Hotel staff change the dust bag in a cleaning robot by pushing its square collar, 90 × 90 mm, onto the end of a horizontal ABS inlet pipe, 44 mm in outside diameter. Something must back the bag's face round the collar, so that a hard push doesn't crumple the bag against the pipe's bend. Measured back from the pipe's open end, the collar's far face belongs at 15 mm, and the pipe is straight for 31 mm. The tank's cover is 67 mm above the pipe's axis, and on one side part of the bag comes forward, 72 mm from the axis. Expect a push of 50 N and fine dust. The yearly number is 2,000.

A shallow dish on the pipe does the job. Its rim lies level with the collar's proper place and holds back the bag's face, while its floor stops a collar that is pushed too far.

The dish is 12 mm deep, which fits the 16 mm of straight pipe behind the collar. Its mouth is about 125 × 99 mm inside, so the 90 mm collar can enter without catching. Outside it measures 130 × 104 mm at the back and hardly more at the rim, clear of both the cover and the forward part of the bag.

It is moulded in ABS, like the pipe, so the two can be glued through a 44.2 mm hole. The floor is 2.5 mm thick, the walls 2.6 mm. The sides flare by 2° to leave the mould, and the corners are rounded inside and out. The rim's two edges are rounded too, by 1 mm each, since a hard push on the bag's face could tear it on square ones. The wall has room for both, with 0.6 mm of flat left between them.

The model, in CadQuery:

```python
"""Bag holder: a shallow dish round the inlet pipe, behind the bag's collar.

The origin lies on the pipe's axis at the dish's back, 27 mm from the pipe's open end. Z points toward that end; X lies level.
"""

from math import radians, tan
import cadquery as cq

WALL = 3.0  # of the robot's covers; here it only sets CORNER_R
CORNER_R = WALL / 2
RIM_R = 1.0  # both edges of the rim, which the bag's face is pushed against


def rounded_rect(width, length, radius):
    return cq.Sketch().rect(width, length).vertices().fillet(radius)


def tapered(width, length, radius, z0, z1, draft):
    """A rounded box of these sizes at z0, which narrows toward z1; a negative draft widens it."""
    less = (z1 - z0) * tan(radians(draft))
    start = rounded_rect(width, length, radius)
    end = rounded_rect(width - 2 * less, length - 2 * less, radius - less)
    return (
        cq.Workplane("XY", origin=(0, 0, z0))
        .placeSketch(start, end.moved(cq.Location((0, 0, z1 - z0))))
        .loft(ruled=True)
    )


hollow = tapered(125, 99, 5.5, 2.5, 13, -2).faces("<Z").edges().fillet(CORNER_R)

holder = (
    tapered(130, 104, 8, 0, 12, -2)
    .faces("<Z").edges().fillet(CORNER_R + 2.5)
    .cut(hollow)
    .faces(">Z").edges().fillet(RIM_R)
    .faces("<Z").workplane(origin=(0, 0, 0)).hole(44.2)
)

result = holder
```
